Two identical pins in a small test socket: one hinges the lid, the other carries the latch. Each is fixed in an outer piece while an inner piece turns on it.
- Outer piece, resin: a 1.48 mm hole on the left and 1.53 mm on the right, the right one held to 0.035 mm each way.
- Outer faces are 22.8 to 22.9 mm apart; no end may stand more than 0.1 mm proud.
- Inner piece: 1.7 mm holes, in resin that may be glass-filled.
- The pin goes in from the right, in one push, and must stay without glue or heads.
- Hand load 20 N, which reaches the pin within about 2 mm of its supports. At the open lid's free edge, 22.4 mm from the hinge, it levers on a stop 2 mm from the pin and puts about 225 N across it.
- No grease; −55 to 155 °C; 40,000 a year.

A plain 1.5 mm shank grips the 1.48 mm hole at the far end and turns freely in the 1.7 mm holes between. Moulding tolerance can use up that 0.02 mm of grip, so the trailing end has a 2 mm knurl, 1.61 mm over its tips. Held to 0.025 mm each way, it bites 0.02 to 0.14 mm into the 1.53 mm hole over both tolerances.

Because the knurl enters last, it never scrapes through the running holes. Chamfers of 0.15 mm lead the pin in, and a length of 22.8 mm leaves the ends about flush.

The material is hardened 420 stainless, since glass-filled resin running dry would wear a soft pin. Strength needs the hardening too. The latch's pin, with 10 N at 2 mm from each support, sees only about 60 MPa in bending, but the hinge's, with the open lid pushed against its stop, takes 112 N there, or about 680 MPa. Hardened 420 yields at 1300 MPa or more, annealed 420 at only about 350 MPa. The pins are cut from soft ground wire, so only the ends and the knurl need shaping; they are then vacuum-hardened to about 50 HRC, since a hard pin cannot be knurled.

The part in build123d (millimetres):

```python
"""Pivot pin."""

from build123d import *

PIN_D = 1.5
PIN_CHAMFER = 0.15
PIVOT_PIN_L = 22.8
KNURL_D = 1.61
KNURL_L = 2
LAND = 0.3


def steel_pin_profile(length):
    """Radius and height; a straight knurl at the trailing end bites into the resin."""
    r, knurl, end = PIN_D / 2, KNURL_D / 2, length / 2
    return [(0, -end), (r - PIN_CHAMFER, -end), (r, PIN_CHAMFER - end), (r, end - KNURL_L),
            (knurl, end - KNURL_L + LAND), (knurl, end - PIN_CHAMFER), (r - PIN_CHAMFER, end), (0, end)]


profile = steel_pin_profile(PIVOT_PIN_L)

with BuildPart() as pin:
    with BuildSketch(Plane.XZ):
        Polygon(*profile, align=None)
    revolve(axis=Axis.Z)

result = pin.part
```
